A servo's output shaft needs a horn that turns its motion into the pull of a pushrod, at up to 0.38 N m and 50 N, in a model that may crash. The shaft has a 25-tooth spline, 5.9 mm over the tips and 5.4 mm at the roots; from its top face, the spline runs down 3.9 mm, the case's boss begins 4.3 mm down, and there is 4.5 mm of free height above. A 2.6 × 8 mm screw with a 5.2 × 1.5 mm head goes into the shaft's end and needs at least 6 mm of hold, rods of 1.5 mm wire hook in 7.5 mm from the axis on any of four sides, and 200,000 horns are wanted a year.

A rod on any of four sides suggests either a cross or a disc. I take the disc: 21 mm across and 2 mm thick, it has no arm that can snap off. Four rows of three 1.6 mm holes start at 7.5 mm from the axis, and the outer holes of each row lie at 8.3 mm. At 50 N the wire presses on the hole with 50 / (1.5 × 2) = 17 MPa.

Unfilled nylon takes that and bends in a crash where a glass-filled grade would crack. It is injection moulded, with the splined socket on a core pin.

The hub is 8 mm across, which leaves 1 mm round the spline. The socket is 3.6 mm deep, 0.04 mm tight, and has a lead-in, so it pushes on by hand without rocking.

A 0.8 mm floor lies between shaft and screw head, so 7.2 mm of the screw enters the shaft. The head sinks into a collar and ends flush with it, 2.3 mm above the shaft. Eight small ribs brace the collar.

CAD program (build123d, mm):

```python
"""Horn. Z = 0 is the hub's lower end, 3.6 mm below the shaft's top face, and +Z points out of the servo.

SPLINE_TOP, HORN_TOP, HORN_Z and HORN_SEAT_Z are heights above the underside of the servo's case.
"""

from math import cos, pi, radians, sin, tan
from build123d import *

DRAFT = 0.5
PUSH_FIT = 0.04
PAD_EDGE_R = 0.2
SPLINE_TEETH = 25
SPLINE_D = 5.9
SPLINE_ROOT_D = 5.4
SPLINE_TOP = 42.5
HORN_D, HORN_T, HORN_TOP, HORN_HUB_D, HORN_Z = 21, 2, 44.4, 8, 38.9
HORN_HOLE_D, HORN_HOLE_R, HORN_HOLE_PITCH = 1.6, 7.5, 3.6
MOAT_D, MOAT_DEPTH, COLLAR_D, COLLAR_H, COLLAR_BORE, HORN_RIBS, HORN_RIB_T = 9.3, 0.4, 6.8, 0.4, 5.6, 8, 0.4
HORN_SEAT_Z = 43.3
HORN_SCREW = (2.6, 8, 5.2, 1.5, 2.7)
SCREW_PLAY = 0.2
BASE = (Align.CENTER, Align.CENTER, Align.MIN)


def lean(height, angle=DRAFT):
    """What a drafted wall gives way over a height."""
    return height * tan(radians(angle))


def polar(r, angle):
    return r * cos(angle), r * sin(angle)


def level(z, x=0):
    """The horizontal plane at height z, with its origin at x."""
    return Plane((x, 0, z), x_dir=(1, 0, 0))


def side_view(*points, x=0):
    """An outline in the XZ plane, from (x, z) or (radius, z) points."""
    with BuildSketch(Plane.XZ.shift_origin((x, 0, 0))) as outline:
        Polygon(*points, align=None)
    return outline.sketch


def turned(*points, x=0, mode=Mode.ADD):
    """Revolves (radius, z) points about the upright axis at x."""
    return revolve(side_view(*points, x=x), Axis((x, 0, 0), (0, 0, 1)), mode=mode)


def spline(z, tight=0):
    step, tip_r, root_r = 2 * pi / SPLINE_TEETH, (SPLINE_D - tight) / 2, (SPLINE_ROOT_D - tight) / 2
    tooth = ((root_r, -0.4), (tip_r, -0.1), (tip_r, 0.1), (root_r, 0.4))
    with BuildSketch(level(z)) as outline:
        Polygon(*(polar(r, (k + share) * step) for k in range(SPLINE_TEETH) for r, share in tooth), align=None)
    return outline.sketch


top, socket, seat = HORN_TOP - HORN_Z, SPLINE_TOP - HORN_Z, HORN_SEAT_Z - HORN_Z
under, moat, collar = top - HORN_T, top - MOAT_DEPTH, top + COLLAR_H
with BuildPart() as horn:
    turned((0, 0), (HORN_HUB_D / 2 - lean(under, 2 * DRAFT), 0), (HORN_HUB_D / 2, under), (HORN_D / 2, under),
           (HORN_D / 2 - lean(HORN_T, 2 * DRAFT), top), (MOAT_D / 2, top), (MOAT_D / 2 - 0.1, moat),
           (COLLAR_D / 2, moat), (COLLAR_D / 2 - 0.05, collar), (0, collar))
    circles = horn.edges().filter_by(GeomType.CIRCLE)
    fillet(circles.filter_by_position(Axis.Z, top, top).sort_by(SortBy.RADIUS)[-1], PAD_EDGE_R)
    circles = horn.edges().filter_by(GeomType.CIRCLE)
    fillet(circles.filter_by_position(Axis.Z, under, under).sort_by(SortBy.RADIUS)[0], 0.4)
    # Ribs round the screw's collar
    rib = side_view((COLLAR_D / 2 - 0.3, moat), (MOAT_D / 2 + 0.1, moat), (MOAT_D / 2 + 0.1, top - 0.1), (COLLAR_D / 2 - 0.1, collar), (COLLAR_D / 2 - 0.3, collar))
    for k in range(HORN_RIBS):
        extrude(rib.rotate(Axis.Z, 360 * k / HORN_RIBS), HORN_RIB_T / 2, both=True)
    # Four rows of three holes for pushrods
    with Locations(level(under)), PolarLocations(HORN_HOLE_R, 4), GridLocations(0, HORN_HOLE_PITCH, 1, 3):
        Cylinder(HORN_HOLE_D / 2, HORN_T, align=BASE, mode=Mode.SUBTRACT)
    # Seat of the screw, and the splined socket with its lead-in
    turned((0, seat), (COLLAR_BORE / 2 - 0.05, seat), (COLLAR_BORE / 2, collar), (0, collar), mode=Mode.SUBTRACT)
    Cylinder((HORN_SCREW[0] + SCREW_PLAY) / 2, seat, align=BASE, mode=Mode.SUBTRACT)
    extrude(spline(0, PUSH_FIT), socket, mode=Mode.SUBTRACT)
    turned((0, 0), (SPLINE_D / 2 + 0.15, 0), (SPLINE_ROOT_D / 2 - 0.1, 0.5), (0, 0.5), mode=Mode.SUBTRACT)

result = horn.part
```
